- One of two parallel beams, high on a truck, that carry its two current collectors.
- Datum: the beam's middle, on the truck's centre line. Insulator feet, 85 mm round, stand on top at 1,470 and 2,130 mm to both sides.
- Cross ties, 200 mm high and 160 mm wide, join the two beams. The outermost are centred 2,820 mm out; those at 750 and 1,500 mm rest on the structure below.
- On each side of the truck a 6.35 mm plate, welded on, closes the ends of both beams.
- Load: 2.6 kN on each foot on rough road, and a 2 kN service load at the end.
- Exposed to weather, dust and vibration.
- 200 a year.

The feet decide the width. A 120 mm tube with 8 mm wall has 16 mm outer corners, which leaves 88 mm of flat top for the 85 mm feet. The 200 mm height matches the ties, so the platform is level above and below.

The beam overhangs its last support by 1.4 m. The outer foot and the service load bend it there with 2.6 × 0.63 + 2 × 1.4 = 4.4 kN m, which is 18 MPa. Stress is no concern. The service load moves the end by about 0.5 mm, so the collectors stand steady.

At 5,800 mm the beam ends flush with the outer faces of the last ties. It is S355 hollow section, sawn square, with no holes.

The part in build123d (millimetres):

```python
"""Platform beam. It lies along y, and z counts from the ground: the beam's middle, the datum, is at (0, 0, 6880)."""

import math
from build123d import *

X, Y, Z = Vector(1, 0, 0), Vector(0, 1, 0), Vector(0, 0, 1)
SIDES = (-1, 1)  # right, left


def box(w, h, wall):
    return {"type": "box", "w": w, "h": h, "wall": wall, "r": 2 * wall}


PITCH = {4: 0.7, 6: 1, 12: 1.75, 16: 2, 20: 2.5, 24: 3, 30: 2, 36: 3}  # M30 and M36 are fine
PLATFORM_Z = (6780, 6980)
PLATFORM_Y = 2900
PLATFORM_BEAM = box(120, 200, 8)


class Via(tuple):
    """A point through which an outline runs as an arc."""


def filleted(points):
    """The points of an outline, each corner that has a third value rounded to that radius."""
    out = []
    for k, point in enumerate(points):
        if len(point) == 2:
            out.append(point)
            continue
        corner = Vector(*point[:2])
        a, b = ((Vector(*points[i % len(points)][:2]) - corner).normalized() for i in (k - 1, k + 1))
        half = math.radians(a.get_angle(b) / 2)
        reach, middle = point[2] / math.tan(half), corner + (a + b).normalized() * (point[2] / math.sin(half) - point[2])
        out += [tuple(corner + a * reach)[:2], Via(tuple(middle)[:2]), tuple(corner + b * reach)[:2]]
    return out


def line(points):
    points = filleted(points)
    with BuildLine() as path:
        for k in range(1, len(points)):
            if isinstance(points[k], Via):
                ThreePointArc(*map(tuple, points[k - 1:k + 2]))
            elif not isinstance(points[k - 1], Via) and math.dist(points[k - 1], points[k]) > 1e-6:
                Line(points[k - 1], points[k])
    return Wire(path.edges())


def shape(outline):
    """The face inside an outline: a list of points, or a circle's diameter."""
    if not isinstance(outline, list):
        return Face(Wire.make_circle(outline / 2))
    points = filleted(outline)
    face = Face(line(points + points[:1]))
    return face if face.normal_at().Z > 0 else -face


def profile(section):
    with BuildSketch() as sketch:
        if section["type"] in ("round", "tube"):
            Circle(section["d"] / 2)
        if section["type"] == "tube":
            Circle(section["d"] / 2 - section["wall"], mode=Mode.SUBTRACT)
        if section["type"] == "rect":
            Rectangle(section["w"], section["h"])
        if section["type"] == "channel":
            Rectangle(section["w"], section["h"], align=(Align.CENTER, Align.MIN))
            with Locations((0, section["wall"])):
                Rectangle(section["w"] - 2 * section["wall"], section["h"], align=(Align.CENTER, Align.MIN), mode=Mode.SUBTRACT)
        if section["type"] == "box":
            RectangleRounded(section["w"], section["h"], section["r"])
            RectangleRounded(section["w"] - 2 * section["wall"], section["h"] - 2 * section["wall"], section["r"] - section["wall"], mode=Mode.SUBTRACT)
    return sketch.face()


def drill(point, way, d, depth, tip=118):
    """What a drill takes out: a hole of this depth and its point; under a thread, two more pitches of the tap drill."""
    core, floor = (d - PITCH.get(d, 0)) / 2, depth + 2 * PITCH.get(d, 0)
    with BuildPart() as hole:
        revolve(Plane.XZ.location * shape([(0, 0), (d / 2, 0), (d / 2, depth), (core, depth), (core, floor), (0, floor + core / math.tan(math.radians(tip / 2)))]), Axis.Z)
    return Plane(point, z_dir=way).location * hole.part


def local(place, holes):
    return [(place.to_local_coords(Vector(p)), place.to_local_coords(place.origin + way), d, depth) for p, way, d, depth in holes]


def sawn(section, a, b, across=Y, start=None, end=None, holes=()):
    """A length of stock from a to b, its w along across. start, end: the normals of mitred cuts. holes: (point, way, d, depth)."""
    a, b = Vector(a), Vector(b)
    place, length = Plane(a, x_dir=across, z_dir=b - a), (b - a).length
    spare = max(section.get("w", 0), section.get("h", 0), section.get("d", 0)) + 10
    cuts = [place.to_local_coords(a + normal) if normal else Z for normal in (start, end)]
    cuts, holes = [(normal if normal.Z > 0 else -normal).normalized() for normal in cuts], local(place, holes)
    with BuildPart() as piece:
        extrude(profile(section).moved(Pos(0, 0, -spare)), amount=length + 2 * spare, dir=Z)
        split(bisect_by=Plane((0, 0, 0), z_dir=cuts[0]), keep=Keep.TOP)
        split(bisect_by=Plane((0, 0, length), z_dir=cuts[1]), keep=Keep.BOTTOM)
        if holes:
            add([drill(*hole) for hole in holes], mode=Mode.SUBTRACT)
    placed = place.location * piece.part
    placed.stock, placed.length, placed.cuts, placed.holes = section, length, cuts, holes
    return placed


result = sawn(PLATFORM_BEAM, *[(0, s * PLATFORM_Y, sum(PLATFORM_Z) / 2) for s in SIDES], X)
```
